Small obstacle cameras look out of a drone's shell through round holes of 10.6 to 11 mm, and each hole needs a see-through cover against rain and dust. Around every hole is a flat land, at least 13.6 mm across, concentric with it; the lens may stand as little as 0.2 mm behind the land's plane, and nothing limits the cover outward. Twelve holes on each aircraft make 240,000 covers a year, and one size should fit them all.

With the lens only 0.2 mm behind the land, nothing may reach into the hole. A flat disc bonded on top of the land is enough.

I cut it from tinted, see-through polycarbonate film, which doesn't shatter when struck by grit. Film comes with optically even faces, which a small moulding would have to earn with a polished tool and careful filling. A steel-rule die costs little and cuts many discs at a stroke, which suits 240,000 a year.

The disc is 13.6 mm across, the most that the smallest land allows. Over the largest hole this leaves a bonding ring 1.3 mm wide all round. A thickness of 0.5 mm keeps the disc flat over an 11 mm hole and stands little proud of the shell. Being round, it needs no turning to fit.

The model, in OpenSCAD:

```openscad
// Camera window.

$fn = 96;

CAMERA_D = 10;
WINDOW_LAP = 3.6;
WINDOW_T = 0.5;

wide = CAMERA_D + WINDOW_LAP;

cylinder(h = WINDOW_T, d = wide);
```
